A fast gate turns 12° each way from its middle, with under 20 ms for a stroke. The lever joins the gate's shaft to a rotary solenoid of 0.2 Nm and ends the stroke.

Datum: shaft axis at the lower face of its bearing, z down, x = 0 on the axis; mm.

- Gate shaft: 6 diameter, ends at z = 14, cross hole 2.5 at z = 8.5. The bearing's inner ring is 10.2 across.
- Solenoid shaft: 6 diameter, starts at z = 15, with a flat facing +x around z = 20.
- Rubber buffers, 12 across, centred on x = -31, z = 19, with faces at y = ±9.5. They must be struck squarely.
- Return spring, 10.4 across, pushes toward -y at x = -13.8, z = 19.
- Two sensors at radius 35, 12° either side of -x, tips at z = 26.5, detect metal at up to 1 mm.
- Floor at z = 27. Twelve a year.

Every gram out on the arm costs stroke time, so the lever is 6061; steel would nearly triple its inertia. It is milled, tumbled and anodised.

The arm is 39 mm long and tapers by 12° on each flank, from a round of 9.5 mm radius. Turned 12°, the struck flank lies parallel to the buffer's face at y = 9.5 mm and lands squarely.

One 6.02 mm bore takes both shaft ends, so no separate coupling is needed. A 2.5 mm cross pin holds the gate shaft; an M4 set screw bears on the solenoid's flat. At 0.2 Nm the pin carries 0.2 / 0.006 = 33 N at each side; the blows on the buffers bring more, so its life is to be tested.

The hub narrows to 9.5 mm at the top and touches only the bearing's inner ring. A flat 12 mm pocket seats the spring. The underside passes 0.5 mm from the sensors, within their range.

The model, in FreeCAD:

```python
"""Gate lever. Couples the solenoid to the shaft, and meets spring and sensors. At each end of the stroke a flank lands square on a buffer.
Here z points up, and the bearing's lower face lies at z = -30; x and y are the brief's."""

import math
import FreeCAD as App
import Part
from FreeCAD import Vector

gate_half_swing = 12
gate_bottom = -30
gate_shaft_d = 6
lever_l, lever_r, lever_z, lever_h, lever_hub, lever_nose = 39, 9.5, -56, 14, 14, 4
lever_mid, lever_seat, lever_seat_at = lever_z + lever_h / 2, 12, (-13, 5)
pin_d = 2.5
lever_pin = -38.5
solenoid_screw = -50
X, Y, Z = Vector(1, 0, 0), Vector(0, 1, 0), Vector(0, 0, 1)


def polar(r, angle):
    return r * math.cos(math.radians(angle)), r * math.sin(math.radians(angle))


def rod(at, way, d, length):
    return Part.makeCylinder(d / 2, length, at, way)


root = polar(lever_r, 90 + gate_half_swing)
tip = root[1] - (lever_l + root[0]) * math.tan(math.radians(gate_half_swing))

start = Vector(root[0], root[1], lever_z)
end = Vector(root[0], -root[1], lever_z)
flanks = Part.makePolygon([start, Vector(-lever_l, tip, lever_z), Vector(-lever_l, -tip, lever_z), end])
arc = Part.Arc(end, Vector(lever_r, 0, lever_z), start).toShape()
lever = Part.Face(Part.Wire(flanks.Edges + [arc])).extrude(Z * lever_h)

foot = Vector(0, 0, lever_z)
lever = lever.multiFuse([
    rod(foot, Z, lever_hub, gate_bottom - lever_nose - lever_z),
    rod(foot, Z, 2 * 4.75, gate_bottom - lever_z),
]).removeSplitter()

for hole in (
    rod(foot, Z, gate_shaft_d + 0.02, gate_bottom - lever_z),
    rod(Vector(0, -10, lever_pin), Y, pin_d, 20),
    rod(Vector(1, 0, solenoid_screw), X, 4, lever_r - 1),
    rod(Vector(*lever_seat_at, lever_mid), Y, lever_seat, lever_r),
):
    lever = lever.cut(hole)

result = lever
Part.show(result)
```
